The clear guard of a winding machine needs a post at its right rear corner, standing on the steel hood and carrying less than 4 kg of rails and panes; 120 are needed a year. Measured from the middle of the foot, the hood has two 9 mm holes, 15 to the left and right, through 8 mm of steel, and a 30 x 30 roof rail with an M8 thread in its end butts against the post's left face, 30 out, with its axis at height 370. A 60 x 30 side rail butts against the front face, 15 out, with its top at 385, and the pane holders and corner bracket lock into slots with 8.2 mm mouths: on the left face at height 40, and on the front face, 15 left of the middle, at 70, 205 and 337.

Every neighbour except the hood wants a slot, so the post is a 385 mm length of 60 x 30 slot profile in 6063-T6, sawn and anodised. The face with two slots looks forward, which puts one of them 15 left of the middle, where the side pane's holders and the bracket sit.

The profile's two cores lie 15 either side of the middle, right over the hood's holes. At 6.8 mm they are already the tapping size for M8, so they are only threaded, 24 deep. A 25 mm screw through 8 mm of steel then has 17 mm in the thread.

The roof rail covers its own end screw. That screw's 14 mm head therefore slides down the left slot and bears behind the lips, and a 6.5 mm hole across the post at height 370 lets a 5 mm key reach it from outside. Nothing has to be bolted on beside the rail.

The model, in CadQuery:

```python
"""Right rear post."""

import cadquery as cq

HOOD_Z = 1235
GUARD_Z, PROFILE, POST_W = 1620, 30, 60
SLOT_MOUTH, SLOT_LIP, SLOT_W, SLOT_DEPTH = 8.2, 2.2, 16.5, 9  # slot B8
KEY_HOLE = 6.5

length = GUARD_Z - HOOD_Z
cores = [(-PROFILE / 2, 0), (PROFILE / 2, 0)]


def rounded_bar(width, height, radius):
    return (
        cq.Workplane("XY")
        .box(width, height, length, centered=(True, True, False))
        .edges("|Z")
        .fillet(radius)
    )


# 60 x 30 with one slot in its -y face and two in its +y face
half = [(SLOT_MOUTH / 2, 0), (SLOT_MOUTH / 2, -SLOT_LIP), (SLOT_W / 2, -SLOT_LIP), (SLOT_W / 2, -4.2), (3.45, -SLOT_DEPTH)]
slot = (
    cq.Workplane("XY")
    .polyline([(-x, y) for x, y in half] + half[::-1])
    .close()
    .extrude(length)
)

post = rounded_bar(POST_W, PROFILE, 2)
for x, y, turn in [
    (-PROFILE / 2, PROFILE / 2, 0),
    (PROFILE / 2, PROFILE / 2, 0),
    (0, -PROFILE / 2, 180),
    (POST_W / 2, 0, -90),
    (-POST_W / 2, 0, 90),
]:
    post = post.cut(slot.rotate((0, 0, 0), (0, 0, 1), turn).translate((x, y, 0)))

post = post.cut(cq.Workplane("XY").pushPoints(cores).circle(3.4).extrude(length))
post = post.cut(rounded_bar(9.5, 17, 1).translate((0, 4.5, 0)))
for x in (-16, 16):
    post = post.cut(rounded_bar(10, 6, 1).translate((x, -10, 0)))

key_hole = (
    cq.Workplane("YZ", origin=(-POST_W / 2, 0, length - PROFILE / 2))
    .circle(KEY_HOLE / 2)
    .extrude(POST_W)
)
tapped = cq.Workplane("XY").pushPoints(cores).circle(8 / 2).extrude(24)

result = post.cut(key_hole).cut(tapped)
```
